Between a boiler's heat exchanger and the hood above its burner, this part keeps the gas and air mixture from leaking out. Both flanges are 230 x 92 mm with 10 mm corners; measured from their centre, six bosses 9 mm across, each round an M5 screw, at (±106, ±22) and (-11, ±38), hold them 1.6 mm apart, and the burner plaque inside measures 194 x 58 with 6 mm corners. The metal reaches about 100 °C, the hood comes off for service, and 100,000 are wanted each year.

The bosses fix the gap, so the sheet's thickness sets the squeeze. At 2 mm, as drawn, it is pressed to 1.6, which is 20%, and the screws cannot crush it further. That is too little for the sponge chosen below: such sheet varies by about 0.4 mm either way, so a thin one would not be pressed at all, and the mixture could leak. The sheet must become 2.5 mm thick; between 2.1 and 2.9 mm it is then squeezed by 24 to 45%.

I choose closed-cell FKM sponge, which has ample margin at 100 °C. Solid FKM would not do. Rubber keeps its volume, so a land 15 mm wide and 2 mm thick needs about 10 MPa to lose 20%; over 8,500 mm² that is 85 kN, and six M5 screws give some 40 kN. It would also bulge nearly 2 mm at each edge. Sponge gives way in its cells instead, at about 0.2 MPa even when squeezed by 45%, or under 2 kN in all. A steel-rule die cuts the flat shape.

The outline follows the flanges. The opening is 198 x 62 mm, 2 mm clear of the plaque along its sides and 0.3 mm at its corners, so the rubber does not touch the burner. Six 9.6 mm holes clear the bosses by 0.3 mm. The narrowest land, between a boss hole and the opening, is 2.2 mm, so the opening could not grow much.

CAD program (FreeCAD, mm):

```python
"""Burner gasket."""

import FreeCAD as App
import Part
from FreeCAD import Vector

HEAT_FLANGE = (230, 92)
FLANGE_SCREWS = [(-106, -22), (-106, 22), (-11, 38), (106, 22), (106, -22), (-11, -38)]
GASKET_T = 2  # as drawn; the sponge needs 2.5
STOP_D = 9
PLAQUE = (194, 58, 12)


def rounded(width, height, radius):
    box = Part.makeBox(width, height, GASKET_T, Vector(-width / 2, -height / 2, 0))
    upright = [e for e in box.Edges if e.BoundBox.ZLength > GASKET_T / 2]
    return box.makeFillet(radius, upright)


outline = rounded(*HEAT_FLANGE, 10)
opening = rounded(PLAQUE[0] + 4, PLAQUE[1] + 4, 12)
screws = [
    Part.makeCylinder(STOP_D / 2 + 0.3, GASKET_T, Vector(x, y, 0))
    for x, y in FLANGE_SCREWS
]

result = outline.cut(opening).cut(screws)
Part.show(result)
```
